In this thermostat a snap blade pivots on a point that the user's knob raises and lowers. Design the spring leaf that holds that point. Datum: rivet axis, underside of the leaf's root.

- Root: welded and clamped between flat plates, 14 mm across, round a 9.2 mm ceramic spigot. The welding jig must be able to shift it 0.4 mm lengthwise.
- Setting pin: a rounded ceramic end, 21.5 mm out, pressing from above. It stands 1.0 mm above the datum at the lowest setting and 1.9 mm at the highest. The leaf must follow it by itself.
- Pivot: 29.5 mm out and 1.85 mm below the datum at the lowest setting. The blade's tongue, 5 mm wide, thrusts outward here with 40 N, nearly level, though its tip rises at 18°. Its end is a nib 2 mm wide and 0.3 mm thick. It must rock freely.
- The blade leaves a 6.4 mm wide opening round the pivot, ending 31.2 mm out.
- The lever that carries the blade is a frame, its top level with the datum. When hot, its sides rise past the leaf. Its opening is 10 mm wide, from 7.6 to 34.8 mm out.

Up to 250 °C; 200,000 a year.

To follow the pin unaided, the leaf must be a spring that always presses up. It is hard 301 strip, 0.5 mm thick, bent to a steeper rise in the die than the 3° it has when fitted, and tempered.

The pivot lies below the leaf, so the end turns down into a hook. It is 5.8 mm wide, which leaves 0.3 mm a side in the blade's opening. The 40 N acts 3 mm below the bend and causes about 500 MPa there; 0.4 mm strip would see 780 MPa.

A 2.2 × 0.6 mm slot catches the nib. The hook leans 12°, so the thrust seats the nib on the slot's lower edge. The tongue rises 6° more steeply than that, and its shoulders rock on one edge.

Behind the hook the leaf is 8.6 mm wide, which leaves 0.7 mm a side in the lever's opening. The root is a 14 mm disc with a 10.2 mm hole, which gives the jig 0.5 mm either way. Both bends have inner radii of four thicknesses.

The model, in FreeCAD:

```python
"""Setting arm."""

import FreeCAD as App
import Part
from FreeCAD import Vector
from math import cos, radians, sin, tan

shaft_x = 21.5
notch_x = 29.5  # where the tongue bears on the setting arm
stack_d = 14
spacer_low = 5
spacer_mid = 3.8
rivet_tail_h = 0.4
terminal_t = 0.8
contact_h = 1
contact_gap = 0.35  # between the open contacts
bimetal_t = 0.9
hard_bend = 4  # inner bend radius of spring strip, in thicknesses
lever_t = 0.4
arm_t, arm_w, arm_len, arm_r, arm_rise = 0.5, 8.6, 28, 1.4, 3
hook_w, hook_lip, hook_slot, hook_lean = 5.8, 1, (2.2, 0.6), 12
arm_hole = 10.2  # the welding jig draws the arm back with a weight, which sets the thrust
blade_t = 0.3
pad_x = 31.2
notch_drop = 0.15
seat_play = 0.06  # the tongue's thrust closes this gap at the hook
bimetal_z = rivet_tail_h
lower_z = bimetal_z + bimetal_t + spacer_low
lever_z = lower_z + terminal_t + spacer_mid
arm_z = lever_z + lever_t
blade_z = lower_z + terminal_t + 2 * contact_h + contact_gap
arm_hinge_x = stack_d / 2 + (shaft_x - stack_d / 2) / 3
notch_z = blade_z + blade_t / 2 - notch_drop
hook_dx, hook_dz = cos(radians(hook_lean)), sin(radians(hook_lean))
seat_x, seat_z = notch_x + (arm_t / 2 + seat_play) * hook_dx, notch_z - arm_z + (arm_t / 2 + seat_play) * hook_dz
rise = tan(radians(arm_rise))
hook_len = (arm_t / 2 + (seat_x - arm_hinge_x) * rise - seat_z) / (hook_dx + hook_dz * rise)
slot_lift = (hook_slot[1] - blade_t) / 2


def polar(centre, r, angle):
    return centre + Vector(r * cos(radians(angle)), 0, r * sin(radians(angle)))


def strip(t, width, inner_radius):
    """A bent strip of one thickness along its middle line."""
    inner, middle, outer = inner_radius, inner_radius + t / 2, inner_radius + t

    # the hinge bends upwards, about a centre above the strip
    hinge = Vector(arm_hinge_x - middle * tan(radians(arm_rise / 2)), 0, t / 2 + middle)
    hinge_angles = (-90, -90 + arm_rise / 2, -90 + arm_rise)

    # the hook bends downwards, about a centre below the strip
    hook_start = 90 + arm_rise
    up = hook_len - middle * tan(radians((hook_start - hook_lean) / 2))
    hook = Vector(seat_x - up * hook_dz - middle * hook_dx, 0, seat_z + up * hook_dx - middle * hook_dz)
    hook_angles = (hook_start, (hook_start + hook_lean) / 2, hook_lean)
    tip = Vector(seat_x + hook_lip * hook_dz, 0, seat_z - hook_lip * hook_dx)

    top_hinge = [polar(hinge, inner, a) for a in hinge_angles]
    top_hook = [polar(hook, outer, a) for a in hook_angles]
    low_hook = [polar(hook, inner, a) for a in reversed(hook_angles)]
    low_hinge = [polar(hinge, outer, a) for a in reversed(hinge_angles)]
    tip_outer, tip_inner = polar(tip, t / 2, hook_lean), polar(tip, -t / 2, hook_lean)

    # the strip starts well behind the round end of the arm
    start_top, start_low = Vector(-stack_d, 0, t), Vector(-stack_d, 0, 0)

    outline = Part.Wire([
        Part.LineSegment(start_top, top_hinge[0]).toShape(),
        Part.Arc(*top_hinge).toShape(),
        Part.LineSegment(top_hinge[2], top_hook[0]).toShape(),
        Part.Arc(*top_hook).toShape(),
        Part.LineSegment(top_hook[2], tip_outer).toShape(),
        Part.LineSegment(tip_outer, tip_inner).toShape(),
        Part.LineSegment(tip_inner, low_hook[0]).toShape(),
        Part.Arc(*low_hook).toShape(),
        Part.LineSegment(low_hook[2], low_hinge[0]).toShape(),
        Part.Arc(*low_hinge).toShape(),
        Part.LineSegment(low_hinge[2], start_low).toShape(),
        Part.LineSegment(start_low, start_top).toShape(),
    ])
    outline.translate(Vector(0, -width / 2, 0))
    return Part.Face(outline).extrude(Vector(0, width, 0))


def arm_plan(length, height):
    arm = Part.makeBox(arm_len, arm_w, 2 * height, Vector(0, -arm_w / 2, -height))
    corners = [
        e for e in arm.Edges
        if all(abs(v.X - arm_len) < 1e-6 for v in e.Vertexes)
        and abs(e.Vertexes[0].Z - e.Vertexes[1].Z) > 1e-6
    ]
    arm = arm.makeFillet(arm_r, corners)
    hook = Part.makeBox(length, hook_w, 2 * height, Vector(0, -hook_w / 2, -height))
    stack = Part.makeCylinder(stack_d / 2, 2 * height, Vector(0, 0, -height))
    hole = Part.makeCylinder(arm_hole / 2, 2 * height, Vector(0, 0, -height))
    return arm.multiFuse([hook, stack]).removeSplitter().cut(hole)


radius = hard_bend * arm_t
slot = Part.makeBox(
    2 * arm_t, hook_slot[0], hook_slot[1],
    Vector(-arm_t, -hook_slot[0] / 2, slot_lift - hook_slot[1] / 2),
)
slot.Placement = App.Placement(Vector(seat_x, 0, seat_z), App.Rotation(Vector(0, 1, 0), -hook_lean))

result = (
    arm_plan(pad_x, hook_len + hook_lip)
    .common(strip(arm_t, stack_d + 2, radius))
    .cut(slot)
    .removeSplitter()
)
Part.show(result)
```
